The operator's touch screen sits behind a 326 × 200 mm opening, with 4 mm corner radii, in the 2 mm steel front of a monitor case. People rest a hand on the rim while they tap, and the thin front gives way there.

Design a frame that stiffens the rim from outside. Measured from the opening's middle, the flat front is free for 195 mm to each side, and for 125 mm up and down. The frame must not cover any of the screen or catch a sleeve, and no fixings may show. It is painted together with the case. One per machine, 100 a year.

The rim bends because it is a narrow strip of 2 mm sheet. A second 2 mm layer joined to it makes 4 mm, and stiffness grows with the cube of thickness, so up to eight times.

The frame is laser-cut from DC01, the same kind of steel as the front, so it can be spot-welded and painted with it. No fixings show.

Its opening repeats the 326 × 200 mm with 4 mm corners, so it hides nothing. A 22 mm border gives room for the spots and makes the outside 370 × 244 mm, which stays on the flat part of the front. The outer corners are rounded to 6 mm for sleeves.

The model, in build123d:

```python
"""Screen bezel."""

from build123d import *

SHEET = 2
SCREEN_W, SCREEN_H, BEZEL = 326, 200, 22
CUT, MIDDLE = Mode.SUBTRACT, [(0, 0)]


def spot(axis, u, v, w):
    return {"X": (w, u, v), "Y": (u, w, v), "Z": (u, v, w)}[axis]


def plane_of(axis, w):
    return {"X": Plane.YZ.offset(w), "Y": Plane.XZ.offset(-w), "Z": Plane.XY.offset(w)}[axis]


def pads(axis, spots, w, h, r, a, b, mode=Mode.ADD):
    """Rectangles with corners of radius r; slots if r is half the smaller size."""
    with BuildSketch(plane_of(axis, a)) as sketch:
        with Locations(*spots):
            if 2 * r == min(w, h):
                SlotOverall(max(w, h), min(w, h), rotation=90 * (h > w))
            elif r:
                RectangleRounded(w, h, r)
            else:
                Rectangle(w, h)
    extrude(sketch.sketch, b - a, dir=spot(axis, 0, 0, 1), mode=mode)


with BuildPart() as part:
    pads("Y", MIDDLE, SCREEN_W + 2 * BEZEL, SCREEN_H + 2 * BEZEL, 6, -SHEET, 0)
    pads("Y", MIDDLE, SCREEN_W, SCREEN_H, 4, -SHEET, 0, CUT)

result = part.part
```
